The left aileron of a 1.5 m drone fills a 260 mm recess in the wing's trailing edge and swings 20 degrees each way. It turns on a 2 mm carbon pin, held by three wing knuckles 4 mm wide, centred 18, 130 and 242 mm from the hinge's inner end. The wing is 7.8 mm thick at the hinge's inner end and 7 mm at its outer end, and its trailing edge lies 25 and 22 mm behind the hinge. An aluminium horn, 1.5 mm thick, enters from below 62 mm along, with a tab from 5 to 15 mm behind the hinge. At 16 m/s the air gives about 0.011 N m. Fifty are made a year.

With a load of about 1 N, low mass matters more than strength. The flap is a hollow PA12 wedge with a 0.8 mm skin and a 1 mm trailing edge, sintered on end and open at both ends for the powder.

Its nose is round about the hinge, 3.9 to 3.5 mm in radius, so the gap to the wing stays the same as it turns. It is 257 mm long, which leaves 1.5 mm at each end.

Three slots clear the knuckles, with solid walls beside them. The middle one has 0.25 mm of play a side and locates the flap. The outer two have 0.6, so they can't bind if the lengths differ.

A sintered bore is too rough to fit a pin closely. It is drilled to 2.05 mm for about 27 mm from each end, where the outer knuckles stand, and is 2.2 mm between. A solid pocket takes the horn's tab with 0.1 mm for glue.

CAD program (FreeCAD, mm):

```python
"""Left aileron."""

import math
import FreeCAD as App
import Part
from FreeCAD import Vector

SKIN = 0.8
BOND = 0.1  # glue line
SHEET = 1.5  # the horn's thickness
TRAILING_EDGE = 1.0
WING_SPLIT = 365  # a wing is longer than the printer
KNUCKLE = 4
KNUCKLES = (0.07, 0.5, 0.93)
HINGE_BORE, HINGE_DRILL, HINGE_LOOSE = 2.05, 28, 2.2  # drilled so deep from an open end, and sintered larger beyond; with the eyes of horn and arm, a flap has 0.9 degrees of play
KNUCKLE_PLAY = (0.6, 0.25, 0.6)  # on each side; the middle knuckle locates the flap
FLAP_END = 1.0
HORN_TAB = (-15, -5, 0.8)  # from x, to x, top


class Panel:
    """A straight-tapered flying surface along y, with one hinged flap."""

    def __init__(self, span, lead, trail, rise, thick, camber, hinge, horn_y):
        self.span = span
        self.lead = lead  # x of the leading edge at root and tip
        self.trail = trail
        self.rise = rise
        self.thick = thick
        self.camber = camber
        self.hinge = hinge  # (x, y) of the hinge line's ends
        self.horn_y = horn_y  # along the hinge

    def row(self, y):
        f = y / self.span
        return (y, self.lead[0] + f * (self.lead[1] - self.lead[0]), self.trail[0] + f * (self.trail[1] - self.trail[0]), f * self.rise, self.thick)

    def middle(self, x, y):
        """The point of the camber line at x, y."""
        _, lead, trail, rise, _ = self.row(y)
        u = (lead - x) / (lead - trail)
        return Vector(x, y, rise + 4 * self.camber * (lead - trail) * u * (1 - u))

    def half(self, x, y):
        _, lead, trail, _, thick = self.row(y)
        return foil_half((lead - x) / (lead - trail), lead - trail, thick)

    @property
    def hinge_length(self):
        return (self.middle(*self.hinge[1]) - self.middle(*self.hinge[0])).Length

    @property
    def frame(self):
        """The flap's axes: y along the hinge, x forward along its chord."""
        start, end = (self.middle(*p) for p in self.hinge)
        along, ahead = (end - start).normalize(), start - self.middle(self.row(start.y)[2], start.y)
        up = ahead.cross(along).normalize()
        return App.Placement(start, App.Rotation(along.cross(up), along, up, "ZXY"))


WING = Panel(span=625, lead=(84, 64), trail=(-112, -88), rise=15, thick=0.125, camber=0.02, hinge=((-73, WING_SPLIT), (-66, 625)), horn_y=62)


def block(x0, x1, y0, y1, z0, z1):
    return Part.makeBox(x1 - x0, y1 - y0, z1 - z0, Vector(x0, y0, z0))


def rod(start, end, d):
    way = Vector(*end) - Vector(*start)
    return Part.makeCylinder(d / 2, way.Length, Vector(*start), way)


def foil_half(u, chord, thick):
    """Half thickness of a NACA four-digit section at u of its chord."""
    return 5 * thick * chord * (0.2969 * math.sqrt(u) - 0.126 * u - 0.3516 * u**2 + 0.2843 * u**3 - 0.1036 * u**4) + u * TRAILING_EDGE / 2


def hinge_radius(panel, y):
    at = panel.frame.multVec(Vector(0, y, 0))
    return panel.half(at.x, at.y)


def flap_chord(panel, y):
    frame = panel.frame
    at, ahead = frame.multVec(Vector(0, y, 0)), frame.Rotation.multVec(Vector(1, 0, 0))
    slope = (panel.trail[1] - panel.trail[0]) / panel.span
    return (at.x - panel.row(at.y)[2]) / (ahead.x - slope * ahead.y)


def flap_body(panel, y0, y1, wall=0.0):
    """A round nose about the hinge and a wedge behind it; with a wall, the room in it."""
    outlines = []
    for y in (y0, y1):
        radius, chord = hinge_radius(panel, y), flap_chord(panel, y)
        lean = (radius - TRAILING_EDGE / 2) / chord
        r = radius - wall
        end, edge = (-(r - 0.4) / lean, 0.4) if wall else (-chord, TRAILING_EDGE / 2)
        top, bottom = (Vector(-r * lean, y, s * r * math.sqrt(1 - lean**2)) for s in (1, -1))
        nose = Part.Arc(top, Vector(r, y, 0), bottom).toShape()
        wedge = Part.makePolygon([bottom, Vector(end, y, -edge), Vector(end, y, edge), top])
        outlines.append(Part.Wire([nose, *wedge.Edges]))
    return Part.makeLoft(outlines, True, True)


def knuckles(panel):
    return [round(share * panel.hinge_length) for share in KNUCKLES]


def flap_ends(panel):
    """Where a flap begins and ends along its hinge: the ends of the wing's recess aren't square to the swept hinge, so the flap needs more room there."""
    room = 1.5 * FLAP_END
    return room, panel.hinge_length - room


def make_flap(panel):
    start, end = flap_ends(panel)
    slots = [(y, KNUCKLE / 2 + play) for y, play in zip(knuckles(panel), KNUCKLE_PLAY)]
    deep = hinge_radius(panel, 0) + 0.2
    room = flap_body(panel, start - 1, end + 1, SKIN).cut([
        *(block(-deep - SKIN, 10, y - slot - 1.5, y + slot + 1.5, -10, 10) for y, slot in slots),
        block(HORN_TAB[0] - 1, HORN_TAB[1] + 1, panel.horn_y - 2, panel.horn_y + 2, -10, 10),
    ])
    flap = flap_body(panel, start, end).cut(room)
    flap = flap.cut([
        *(block(-deep, 10, y - slot, y + slot, -10, 10) for y, slot in slots),
        rod((0, start, 0), (0, end, 0), HINGE_BORE),
        rod((0, HINGE_DRILL, 0), (0, end - HINGE_DRILL, 0), HINGE_LOOSE),
        block(HORN_TAB[0] - BOND, HORN_TAB[1] + BOND, panel.horn_y - SHEET / 2 - BOND, panel.horn_y + SHEET / 2 + BOND, -10, HORN_TAB[2]),
    ])
    return flap.removeSplitter()


result = make_flap(WING)
Part.show(result)
```
